When the head of our tilting table is swung flat, it comes to rest on one adjustable button. That button is your part.

Take heights from the base's sole, which lies on the machine table. The head's underside must stop at 14 mm, adjustable by a few tenths either way at assembly. The button screws into an M6 hole that goes right through a pad whose top is at 12 mm. An M5 set screw with a brass tip comes in from the side at 5 mm and locks it. With the head lying on it, only the underside of the base can be reached to adjust it.

Drilling near the platter's far rim puts up to 900 N on the button. Nothing may project below the sole. We need 1,500 a year, for use among chips and oil.

C45 bar, turned, takes repeated landings without the top spreading. The head is 8 mm across and 1.5 mm thick. Inside its chamfer the flat is 7 mm, so 900 N gives about 23 MPa.

With its top at 14 mm the head's underside stands 0.5 mm above the pad, and that is the room for setting it lower. The M6 stem is 11.5 mm long and ends 1 mm above the sole, so it stays inside even at the lowest setting. A 1 mm screwdriver slot in that end lets the fitter turn it from below.

Under the head a relief of 4.6 mm diameter, 2 mm long, gives the threading tool its run-out. The thread then covers heights from 1 to 10.5 mm, so the brass tip at 5 mm always presses on thread.

The part in build123d (millimetres):

```python
"""Rest button, head up: z = 0 is the underside of its head, 12.5 mm above the base's sole."""

from build123d import *

EDGE = 0.5  # chamfer of turned edges
BUTTON_D = 8
BUTTON_T = 1.5
BUTTON_STEM_D, BUTTON_STEM_L, BUTTON_RELIEF_D, BUTTON_RELIEF_L = 6, 11.5, 4.6, 2  # threaded, to set the platter level
BUTTON_SLOT_W, BUTTON_SLOT_DEPTH = 1, 1.5  # for a screwdriver from below
UP = (Align.CENTER, Align.CENTER, Align.MIN)
CUT = Mode.SUBTRACT


def rod(d, start, end):
    return Solid.make_cylinder(d / 2, end - start, Plane.XY.offset(start))


def rims(part, *places):
    """The circular edges at these (diameter, z)."""
    circles = part.edges().filter_by(GeomType.CIRCLE)
    return [e for e in circles for d, z in places if abs(2 * e.radius - d) + abs(e.arc_center.Z - z) < 1e-3]


with BuildPart() as button:
    add([rod(BUTTON_STEM_D, -BUTTON_STEM_L, -BUTTON_RELIEF_L), rod(BUTTON_RELIEF_D, -BUTTON_RELIEF_L, 0), rod(BUTTON_D, 0, BUTTON_T)])
    chamfer(rims(button, (BUTTON_STEM_D, -BUTTON_STEM_L), (BUTTON_D, BUTTON_T)), EDGE)
    with Locations((0, 0, -BUTTON_STEM_L)):
        Box(BUTTON_D, BUTTON_SLOT_W, BUTTON_SLOT_DEPTH, align=UP, mode=CUT)

result = button.part
```
